A thin fairing skin runs along the drone's boom, and it needs holding off the tube inside it. Datum: the tube's axis. The tube is square carbon, 40 mm outside with 5 mm corners. The fairing is two polycarbonate shells, 1.2 mm thick, that meet 8 mm below the axis. Outside they are 64 mm wide there, and the upper one rises to 46 mm above the axis with full shoulders; the section comes as a file.

A glass tape backs the seam and reaches 8 mm up from it. Motor cables up to 5 mm thick run along the top of the tube, between 26 and 38 mm above the axis and up to 20 mm either side. The lower shell is bonded to the upper one and needs no support from you. Air load is about 20 N on each former. Eight go in each aircraft, which makes 480 a year. The inside may get damp.

Since only the upper shell needs support, this is a saddle, not a ring. It stops 1 mm above the axis, just clear of the tape, and can be set on the tube from above at any point along it instead of being threaded on from an end.

It is 3 mm birch plywood, laser-cut and varnished. At 480 a year a flat part that nests closely on the sheet is what I want, and 20 N asks for no more.

The outer edge follows the inside of the shell with 0.1 mm for glue, and the inner edge fits the tube with the same gap. A window of 42 × 15 mm with 7 mm corners, from 24 to 39 mm above the axis, lets the cables through with room to spare. It leaves about 4 mm of wood over the tube and nearly 6 mm under the crown. The legs beside the tube are about 10 mm wide, which is ample for the load. They don't keep the former square to the tube: it bears on only 3 mm of length, and the 0.1 mm gap on each side lets it turn by nearly 3° before its corners touch the tube (40.2 cos 2.9° − 3 sin 2.9° = 40.0). Hold it against a square while the glue sets.

The part in OpenSCAD (millimetres):

```openscad
// Boom former.

$fn = 96;

BOOM_WALL = 1.2;
RIB = 3;
BOND = 0.1;
TAPE_LAP = 8;
LIP = 2.0;  // upright rim of a skin, above its parting
DRAFT = 2.0;
BOOM_PARTING = -8;
BOOM = [32, 46, 3.8];  // half width, top, and fullness above, at the former
BOOM_TUBE = [40, 36, 5];
FAR = 1200;


// A point of the unit superellipse: full is 2 for a circle and 4 for a rounded square.
function bow(angle, full) =
    let (radius = pow(pow(abs(cos(angle)), full) + pow(abs(sin(angle)), full), -1 / full))
    [radius * cos(angle), radius * sin(angle)];

// Half a section, from rim to rim over its crown. The sides have draft.
function arch(half, rim, crown, full, count = 180) =
    let (height = crown - rim)
    [for (k = [0 : count])
        let (p = bow(180 * k / count, full))
        [p[0] * (half - height * p[1] * tan(DRAFT)), rim + height * p[1]]];

// A rectangle between four sides.
module patch(x0, x1, y0, y1, radius = 0) {
    offset(r = radius)
        translate([x0 + radius, y0 + radius])
            square([x1 - x0 - 2 * radius, y1 - y0 - 2 * radius]);
}

// The outline of the room inside the boom's upper skin.
module boom_room(depth = BOOM_WALL + BOND) {
    offset(delta = -depth)
        polygon(arch(BOOM[0], BOOM_PARTING + LIP, BOOM[1], BOOM[2]));
}

// The outline of a square tube, larger by grow all round.
module square_tube(tube, grow = 0) {
    half = tube[0] / 2 + grow;
    patch(-half, half, -half, half, tube[2] + grow);
}

module former() {
    rotate([90, 0, 0])
        linear_extrude(height = RIB, center = true)
            difference() {
                boom_room();
                patch(-FAR, FAR, -FAR, BOOM_PARTING + TAPE_LAP + 1);
                square_tube(BOOM_TUBE, BOND);
                patch(-21, 21, 24, 39, 7);
            }
}

former();
```
